A shaker's housing holds a motor that gives off 51 W. A wheel under the motor has to move cooling air, and a sensor reads the speed from it.
- Datum: top face of the motor's pulley, z = 0, on the motor's axis. The 8 mm shaft passes through; two M3 threads lie 10 mm either side.
- It turns anticlockwise seen from above, at up to 1,400 rpm, and must push air down.
- Air comes through windows in the motor's plate, between 48 and 66 mm radius. That plate's underside is at z = 2.85; a hole of 16 mm radius round the shaft leaves room for the heads of the wheel's screws.
- The wheel turns in an opening of 71 mm radius.
- The belt runs below, its top at z = −7.
- The sensor is a magnetic gear-tooth type, 8 mm across, 56.6 mm from the axis, and looks down. It needs twelve pulses a turn and a gap of about 1 mm.
- Quantity: 1,000 a year.

The sensor responds only to magnetic metal, so the wheel is steel. Cut by laser from 1.21 mm DC01 and folded, it needs no tooling.

Twelve blades give the twelve pulses. Each has a flat leading strip 8 mm wide, which passes level under the sensor. Blades are 29.6 mm apart at that radius and about 19 mm wide, so a clear gap follows every blade.

Behind the strip a flap bends down by 25°. As it trails in the anticlockwise turn, its underside pushes the air downwards. The flaps run from 46 to 67 mm radius, right under the plate's windows, and start 3 mm outside the hub's 43 mm radius so that the bend doesn't tear into it.

They hang 4.8 mm below the pulley's face, which leaves 2.2 mm above the belt. Above the wheel 1.6 mm remains to the motor's plate. The flaps' corners sweep a radius of 67.9 mm, 3.1 mm inside the opening.

How much air it moves is to be tested.

The model, in FreeCAD:

```python
"""Fan wheel. Turning anticlockwise from above, its trailing flaps draw air down round the motor and blow it out below."""

import math

import FreeCAD as App
import Part
from FreeCAD import Vector

MOTOR_SHAFT = 8
FAN_R, FAN_HUB_R, FAN_T, FAN_SCREWS = 67, 43, 1.21, [(0, -10), (0, 10)]
BLADES, BLADE_FLAT, FLAP_R, FLAP_L, FLAP_ANGLE = 12, 8, 46, 11, 25
CLEAR = {3: 3.4, 4: 4.5, 5: 5.5, 6: 6.6}


def around(shape):
    """One copy of the shape for each blade."""
    return [shape.rotated(Vector(0, 0, 0), Vector(0, 0, 1), i * 360 / BLADES) for i in range(BLADES)]


def fan_outline():
    """The flat of the wheel: its hub and the blades' leading parts, which the speed sensor counts."""
    hub = Part.makeCylinder(FAN_HUB_R, FAN_T)
    root = FAN_HUB_R / 2  # the blades start inside the hub, clear of each other
    blade = Part.makeBox(FAN_R - root, BLADE_FLAT, FAN_T, Vector(root, 0, 0))
    holes = [Part.makeCylinder(MOTOR_SHAFT / 2 + 0.1, FAN_T)]
    for x, y in FAN_SCREWS:
        holes.append(Part.makeCylinder(CLEAR[3] / 2, FAN_T, Vector(x, y, 0)))
    return hub.multiFuse(around(blade)).cut(holes).removeSplitter()


def bend_point(radius, angle):
    """A point on the flap's bend, whose axis lies FAN_T below the wheel."""
    a = math.radians(angle)
    return Vector(FLAP_R, -radius * math.sin(a), radius * math.cos(a) - FAN_T)


top = [bend_point(2 * FAN_T, a) for a in (0, FLAP_ANGLE / 2, FLAP_ANGLE)]
bottom = [bend_point(FAN_T, a) for a in (FLAP_ANGLE, FLAP_ANGLE / 2, 0)]
slope = math.radians(FLAP_ANGLE)
along = Vector(0, -FLAP_L * math.cos(slope), -FLAP_L * math.sin(slope))
profile = Part.Wire([
    Part.Arc(*top).toShape(),
    Part.makeLine(top[2], top[2] + along),
    Part.makeLine(top[2] + along, bottom[0] + along),
    Part.makeLine(bottom[0] + along, bottom[0]),
    Part.Arc(*bottom).toShape(),
    Part.makeLine(bottom[2], top[0]),
])
flap = Part.Face(profile).extrude(Vector(FAN_R - FLAP_R, 0, 0))

fan = fan_outline().multiFuse(around(flap)).removeSplitter()

result = fan
Part.show(result)
```
